Seal a flat service hatch on the side of an outdoor robot against dust and water jets, IP55. The hatch is opened at services and must seal again each time. Take the hatch's centre as the datum. The plate is 460 × 168 mm with 14 mm corners. The opening behind it, in 2 mm aluminium sheet, is 416 × 124. Twelve round standoffs, 7.1 mm across, rise 2 mm from the sheet, and the plate is screwed down hard on them. Their M4 threads run right through the sheet to the inside, and the screws go in with sealing thread locker. They stand at 0, ±109.5 and ±219 along by ±73 up and down, and at ±219 on the middle line. The seal must not show past the plate's edge. Temperatures run from -10 to 40 °C, more in the sun. We use 200 a year.

With the plate stopping 2 mm above the sheet, the seal only has to fill a known gap. I choose closed-cell EPDM foam, 3 mm thick. It is squeezed by a third, which closes small dents yet lets it spring back after each opening, and closed cells don't soak up water.

The frame is cut in one piece from flat sheet, so there are no joints at the corners to leak. Outside it is 459 × 167 mm, half a millimetre inside the plate's edge all round. Inside it follows the 416 × 124 opening. The band is therefore 21.5 mm wide.

Twelve 7.1 mm holes fit round the standoffs, which also hold the soft frame in place while the plate goes on. About 7 mm of foam is left between every hole and the opening, so water that creeps under a screw's head and out over its standoff still meets a seal. The foam can't stop water that follows the thread, which leads straight inside. Only the sealing thread locker does that, so it must be renewed on all twelve screws each time the hatch is closed.

The part in build123d (millimetres):

```python
"""Hatch gasket."""

import math
from build123d import *

HATCH_W = 460
HATCH_H = 168
HATCH_LAP = 22
FOAM_T = 3
STANDOFF_D = 7.1
PITCH = {2: 0.4, 3: 0.5, 4: 0.7, 5: 0.8, 6: 1, 8: 1.25, 10: 1.5, 12: 1.75}
CUT = Mode.SUBTRACT


def tan(angle):
    return math.tan(math.radians(angle))


def outline(points, inset=0):
    """A polygon from (x, y) or (x, y, corner radius)."""
    face = Face(Wire.make_polygon([p[:2] for p in points]))
    for x, y, *radius in points:
        if radius and radius[0]:
            face = face.fillet_2d(radius[0], [face.vertices().sort_by_distance((x, y, 0))[0]])
    if inset:
        face = Face(face.outer_wire().offset_2d(-inset, Kind.INTERSECTION))
    return face if face.normal_at().Z > 0 else -face


def drill(places, d, depth, tap=False, sink=0):
    """Holes down from each place. tap: a blind thread, drilled deeper and to a point; sink: the countersink's diameter."""
    r = d / 2
    side = [(sink / 2, 0.2), (sink / 2, 0), (r, r - sink / 2)] if sink else [(r, 0.2)]
    side.append((r, -depth))
    if tap:
        core, deep = r - PITCH[d] / 2, depth + 2.5 * PITCH[d]
        side += [(core, -depth), (core, -deep), (0, -deep - core / tan(59))]
    else:
        side.append((0, -depth))
    bit = Solid.revolve(Plane.XZ * outline([(0, 0.2), *side]), 360, Axis.Z)
    with Locations(*places):
        add(bit, mode=CUT)


HATCH_BOLTS = [(k * (HATCH_W - HATCH_LAP) / 4, s * (HATCH_H - HATCH_LAP) / 2) for k in range(-2, 3) for s in (-1, 0, 1) if s or abs(k) == 2]
w = HATCH_W
h = HATCH_H
lap = HATCH_LAP
bolts = HATCH_BOLTS

with BuildPart() as foam:
    with BuildSketch():
        RectangleRounded(w - 1, h - 1, 13.5)
        RectangleRounded(w - 2 * lap, h - 2 * lap, 3, mode=CUT)
    extrude(amount=FOAM_T)
    drill([(*p, FOAM_T) for p in bolts], STANDOFF_D, FOAM_T + 1)

result = foam.part
```
